Two obstacle radars stand under a plastic dome on top of the drone. We need the base that carries them and joins the dome to the hatch below, 100 a year.

Heights are from the hatch's top face, positions from the dome's axis. The hatch is 3 mm plate with a cable grommet in the middle, 17 mm in the bore. Four 3.5 mm tapping screws come up through it on a 96 mm circle, at 45 degrees to the axes, and end in blocks inside the dome; those blocks rest 22 mm up. The dome's lower edge is 19 mm up, with a bore of 108.6 mm. A foam ring, 106.4 x 116 and 3 mm thick when free, seals against the hatch.

The radars are 56 x 14 mm at the foot and stand at 11 mm fore and aft, each with two M3 threads 22 mm left and right. Their leads enter from below, near the axis. Expect rain, sun and rotor shake.

One base per aircraft is too few for a mould, so this is sintered in PA12.

It is a shallow cup turned upside down. A 4 mm deck with its top at 22 mm carries the radars and the dome's blocks. The neck is 108 mm across, which leaves the dome 0.3 mm a side. Below it the foot widens to 116 mm and lies under the dome's edge, so that water drips off outside the seal.

The foam ring lies in a rebate 2 mm deep. The foot's inner rim seats hard on the hatch, and the foam is always squeezed by a third, however tight the screws are.

The four long screws pass through 9 mm columns between hatch and deck. They clamp dome, base and hatch together without bending the deck. A 30 mm hole in the middle lets both leads reach the undersides of the radars, and 3.4 mm holes take the radars' own screws from below.

The model, in build123d:

```python
"""Dome base."""

import math
from build123d import *

SIDES = (1, -1)
CLEAR = {3: 3.4, 4: 4.5, 5: 5.5, 6: 6.6, 8: 9}  # clearance holes, ISO 273 medium
TAPPING_CLEAR = 3.9
DOME_FOOT_D, DOME_DECK, DOME_DECK_T, DOME_SCREW_R, DOME_HOLE = 116, 22, 4, 48, 30
DOME_REBATE_D = 106
DOME_REBATE = 2
RADAR_Y = 11
RADAR_SCREW_X = 22
UP = (Align.CENTER, Align.CENTER, Align.MIN)
CUT = Mode.SUBTRACT


def polar(r, angle, across=0):
    a = math.radians(angle)
    return r * math.cos(a) - across * math.sin(a), r * math.sin(a) + across * math.cos(a)


def rod(d, start, end, mode=Mode.ADD):
    """A round boss, or with CUT a hole, from point to point."""
    way = Vector(end) - Vector(start)
    with Locations(Plane(start, z_dir=way)):
        Cylinder(d / 2, way.length, align=UP, mode=mode)


def holes(d, spots, z0, z1):
    with Locations([(x, y, z0) for x, y in spots]):
        Cylinder(d / 2, z1 - z0, align=UP, mode=CUT)


def outline(corners, plane=Plane.XY):
    """A face through corners (x, y) or (x, y, radius)."""
    points = [c[:2] for c in corners]
    if sum(a[0] * b[1] - a[1] * b[0] for a, b in zip(points, points[1:] + points[:1])) < 0:
        points.reverse()
    face = Face(Wire.make_polygon(points))
    for x, y, r in (c for c in corners if len(c) > 2):
        face = face.fillet_2d(r, [face.vertices().sort_by_distance((x, y, 0))[0]])
    return plane * face


def turned(profile):
    """Revolves a profile of (radius, z) about the z axis."""
    revolve(outline(profile, Plane.XZ), Axis.Z)


DOME_SCREWS = [polar(DOME_SCREW_R, a) for a in range(45, 360, 90)]
RADAR_SCREWS = [(sx * RADAR_SCREW_X, sy * RADAR_Y) for sx in SIDES for sy in SIDES]

foot, neck, deck = DOME_FOOT_D / 2, DOME_FOOT_D / 2 - 4, DOME_DECK - DOME_DECK_T
with BuildPart() as base:
    rebate = [(DOME_REBATE_D / 2, 0), (DOME_REBATE_D / 2, DOME_REBATE), (foot, DOME_REBATE)]
    turned([(neck - 4, 0), *rebate, (foot, 12, 3), (neck, 14), (neck, DOME_DECK), (DOME_HOLE / 2, DOME_DECK), (DOME_HOLE / 2, deck), (neck - 4, deck)])
    for x, y in DOME_SCREWS:
        rod(9, (x, y, 0), (x, y, deck))
    holes(TAPPING_CLEAR, DOME_SCREWS, 0, DOME_DECK)
    holes(CLEAR[3], RADAR_SCREWS, deck, DOME_DECK)

result = base.part
```
